Both drive trains of a toy rover share one gearbox, and this is its lower half. The upper half meets it in the plane of all the shafts. Take that plane as z 0, with x from the rover's middle and y rearward, in mm. Left and right are mirrored.

- Motors, size 130: 20.1 × 15.1 × 25, flats level, axis y 15, front face x 30, boss 6.1 and pinion 7.3 across. Behind the can is a tail 10 across and 2 long.
- Motor leads, two of 1 mm from each motor: out to the front at x ±1.2, z ±1.4.
- Fixed pin, 2.5 × 18, y 26.5, from x 31.7.
- Output shaft, y 38: a 2.5 journal from x 31.7 to 37, and a gear hub 6 across from x 47.7 to 52.2.
- Gears up to 17.7 across: on the pin between x 33.5 and 47.7, on the shaft between x 37.1 and 47.7.
- Hull posts with 2.9 screws end at z −1.6: (±41, 5), (±25.3, 31).
- The upper half's 2.2 screws: (±25.3, 43).

Each output delivers up to 0.135 N m, with 16 N between the last teeth. Greased, indoors. 100,000 a year.

With every shaft in the joint plane, each bearing can be a half round, and the assembler lays motors and loaded shafts in from above. Small lead-ins at the lips guide them down. I mould the half in ABS with 1.6 mm walls, in a plain two-plate mould. Only the walls that carry the shafts are thicker: the one between motors and gears has 3.15 mm, and sets the cooling time.

The fixed pins lie in 2.55 mm seats. The journal turns in 2.65 mm and the gear hub in 6.2 mm, in an end wall 3 mm thick, as plain greased bearings for slow shafts. The gear rooms are 9.7 mm deep, which leaves 0.85 mm under the teeth.

The tooth force acts mostly square to the joint and tries to part the halves. Ears at the hull's screws and bosses at the upper half's screws hold them shut. Two pegs line the halves up.

The motors' flats rest on the floor of their room, which keeps the cans from turning. Both trains share one moulding.

The part in build123d (millimetres):

```python
"""Gear case."""

import math
from build123d import *

THIN = 1.6
RIB = 1.2
DRAFT = 1
FINE = 0.6
CORNER_R = 0.8
PLAY, SEAM, LEAD_IN = 0.2, 0.1, 0.3
FAR = 120  # reach of cutting bodies
SMALL_PILOT = 1.75
SMALL_BOSS = 4.4
LARGE_CLEAR = 3.2
REAR_AXLE = (38, 43.5)
PEG_D = 2
MODULE = 0.5
PINION_TEETH = 12
WHEEL_TEETH = 34
CENTRES = MODULE * (PINION_TEETH + WHEEL_TEETH) / 2
LAY_Y, MOTOR_Y = REAR_AXLE[0] - CENTRES, REAR_AXLE[0] - 2 * CENTRES
SHAFT_D = 2.5
SHAFT_X = 31.7
PIN_L = 18
BEARING_PLAY = 0.15
GEAR_X = 33.5
GEAR_STEP = 3.6
CLUSTER_L = 7
OUTPUT_HUB_D = 6
CASE_END_T = 3
GEAR_ROOM_R = 9.7
MOTOR_X = 30
MOTOR_D = 20.1
MOTOR_FLATS = 15.1
MOTOR_L = 25
MOTOR_BOSS_D = 6.1
PINION_ROOM_D = 8  # a recess in the wall between motor and gears frees the pinion on motor shafts of 9 to 9.5, with their end play
MOTOR_TAIL_D = 10
CASE_SCREWS, LID_SCREW, EAR_W, LID_BOSS_H, WIRE_NOTCH = [(41, 5), (25.3, 31)], (25.3, 43), 8, 6, 6


def lean(height, angle=DRAFT):
    return height * math.tan(math.radians(angle))


def both(points):
    return [(side * x, y) for x, y in points for side in (-1, 1)]


def post(at, root_z, tip_z, tip_d, angle=FINE):
    """A round boss or core pin that narrows from its root to its tip."""
    plane = Plane((*at, root_z), z_dir=(0, 0, math.copysign(1, tip_z - root_z)))
    height = abs(tip_z - root_z)
    return Solid.make_cone(tip_d / 2 + lean(height, angle), tip_d / 2, height, plane) if angle else Solid.make_cylinder(tip_d / 2, height, plane)


def pilot(at, mouth_z, end_z, d, angle=FINE):
    """A cored hole of this size at its mouth, which has a lead-in."""
    hole = post(at, mouth_z, end_z, d - 2 * lean(abs(end_z - mouth_z), angle), angle)
    return hole + post(at, mouth_z, mouth_z + math.copysign(LEAD_IN, end_z - mouth_z), d - 2 * lean(LEAD_IN, 2 * angle), 45)


def block(xs, ys, root_z, tip_z, r=0, angle=FINE):
    """A pad, rib or pocket of these sizes at its root, which narrows to its tip."""
    with BuildSketch(Plane.XY.offset(root_z)) as outline:
        with Locations((sum(xs) / 2, sum(ys) / 2)):
            Rectangle(abs(xs[1] - xs[0]), abs(ys[1] - ys[0]))
        if r:
            fillet(outline.vertices(), r)
    return Solid.extrude_taper(outline.sketch.face(), (0, 0, tip_z - root_z), angle) if angle and r else prism(outline.sketch.face(), tip_z - root_z, angle)


def round_block(xs, ys, root_z, tip_z, r):
    """A drafted pad or pocket with all its edges rounded, but those at its root."""
    length, width, height = abs(xs[1] - xs[0]), abs(ys[1] - ys[0]), abs(tip_z - root_z)
    inset, way = lean(height, FINE), math.copysign(1, tip_z - root_z)
    corner = Plane((min(xs), (sum(ys) + way * width) / 2, root_z), x_dir=(1, 0, 0), z_dir=(0, -way, 0))
    pad = Solid.make_wedge(length, height, width, inset, inset, length - inset, width - inset, corner)
    return pad.fillet(r, [e for e in pad.edges() if abs(e.center().Z - root_z) > SEAM])


def prism(face, height, angle):
    if not angle:
        return Solid.extrude(face, (0, 0, height))
    box, inset = face.bounding_box(), lean(abs(height), angle)
    plane = Plane((box.center().X, box.center().Y, box.min.Z + height))
    return Solid.make_loft([Wire.make_rect(box.size.X, box.size.Y, plane.offset(-height)), Wire.make_rect(box.size.X - 2 * inset, box.size.Y - 2 * inset, plane)], True)


def rod(at, xs, d):
    """A round along x through (y, z)."""
    return Solid.make_cylinder(d / 2, abs(xs[1] - xs[0]), Plane((min(xs), *at), z_dir=(1, 0, 0)))


def half_seat(y, xs, d, way):
    """A half bearing along x, with a lead-in at each lip."""
    mouth, throat = d / 2 + LEAD_IN, d / 2 - LEAD_IN
    lead_in = Face(Wire.make_polygon([(xs[0], y + u, way * v) for u, v in ((-mouth, 0), (mouth, 0), (throat, 2 * LEAD_IN), (-throat, 2 * LEAD_IN))]))
    return rod((y, 0), xs, d) + Solid.extrude(lead_in, (xs[1] - xs[0], 0, 0))


def gearbox_half(way):
    """What case (way -1) and lid (way 1) share: rooms and half bearings for both motors and both trains. z = 0 is the plane of the shafts."""
    motor_x, motor_y, room = MOTOR_X + BEARING_PLAY, MOTOR_D / 2 + BEARING_PLAY, (GEAR_X - PLAY, GEAR_X + 2 * (CLUSTER_L + PLAY))
    room_ys, rear_y = (MOTOR_Y - 4.2, REAR_AXLE[0] + GEAR_ROOM_R), REAR_AXLE[0]
    with BuildPart() as half:
        add(round_block((-motor_x - THIN, motor_x + THIN), (MOTOR_Y - motor_y - THIN, MOTOR_Y + motor_y + THIN), 0, way * (MOTOR_FLATS / 2 + THIN), CORNER_R + THIN))
        for side in (-1, 1):
            add(round_block((side * motor_x, side * (room[1] + CASE_END_T)), (room_ys[0] - THIN, room_ys[1] + THIN), 0, way * (GEAR_ROOM_R + THIN), CORNER_R + THIN))
        with BuildSketch():
            for side in (-1, 1):
                with Locations((side * CASE_SCREWS[0][0], CASE_SCREWS[0][1] - EAR_W / 2)):
                    RectangleRounded(EAR_W, 1.5 * EAR_W, 3.5, align=(Align.CENTER, Align.MIN))
                with Locations((side * (LID_SCREW[0] + EAR_W / 4), LID_SCREW[1] + EAR_W / 2)):
                    RectangleRounded(1.5 * EAR_W, LID_SCREW[1] - MOTOR_Y, 3.5, align=(Align.CENTER, Align.MAX))
        extrude(amount=way * THIN)
        add(round_block((-motor_x, motor_x), (MOTOR_Y - motor_y, MOTOR_Y + motor_y), 0, way * MOTOR_FLATS / 2, CORNER_R), mode=Mode.SUBTRACT)
        add(block((-WIRE_NOTCH / 2, WIRE_NOTCH / 2), (0, MOTOR_Y), 0, way * WIRE_NOTCH / 2, angle=3), mode=Mode.SUBTRACT)
        for side in (-1, 1):
            add(round_block((side * room[0], side * room[1]), room_ys, 0, way * GEAR_ROOM_R, CORNER_R), mode=Mode.SUBTRACT)
            back, spacer = MOTOR_X - MOTOR_L - SEAM / 2, GEAR_X + GEAR_STEP - BEARING_PLAY
            add(block((side * (back - RIB), side * back), (MOTOR_Y - 4.8, MOTOR_Y + 4.8), way * MOTOR_FLATS / 2, way * (MOTOR_TAIL_D / 2 + PLAY)))
            add(block((side * (spacer - RIB), side * spacer), (rear_y - 2.3, room_ys[1] + 0.5), way * GEAR_ROOM_R, 0))
            add([half_seat(MOTOR_Y, (side * (MOTOR_X - 1), side * GEAR_X), MOTOR_BOSS_D + SEAM, way),
                 rod((MOTOR_Y, 0), (side * (motor_x + THIN), side * (room[0] + 1)), PINION_ROOM_D),
                 half_seat(LAY_Y, (side * (SHAFT_X - SEAM), side * (SHAFT_X + PIN_L + SEAM)), SHAFT_D + SEAM / 2, way),
                 half_seat(rear_y, (side * (SHAFT_X - PLAY), side * (spacer + 1)), SHAFT_D + BEARING_PLAY, way),
                 half_seat(rear_y, (side * (room[1] - 1), side * FAR), OUTPUT_HUB_D + PLAY, way)], mode=Mode.SUBTRACT)
        with Locations(*both(CASE_SCREWS)):
            Cylinder(LARGE_CLEAR / 2, 2 * THIN, mode=Mode.SUBTRACT)
    return half.part


def case_pegs():
    return both([(LID_SCREW[0], (LID_SCREW[1] + CASE_SCREWS[1][1]) / 2)])


with BuildPart() as case:
    add(gearbox_half(-1))
    for at in both([LID_SCREW]):
        add(post(at, -THIN, -LID_BOSS_H - 1, SMALL_BOSS))
        add(pilot(at, 0, -LID_BOSS_H, SMALL_PILOT), mode=Mode.SUBTRACT)
    for at in case_pegs():
        add(post(at, 0, THIN, PEG_D - SEAM, 3))

result = case.part
```
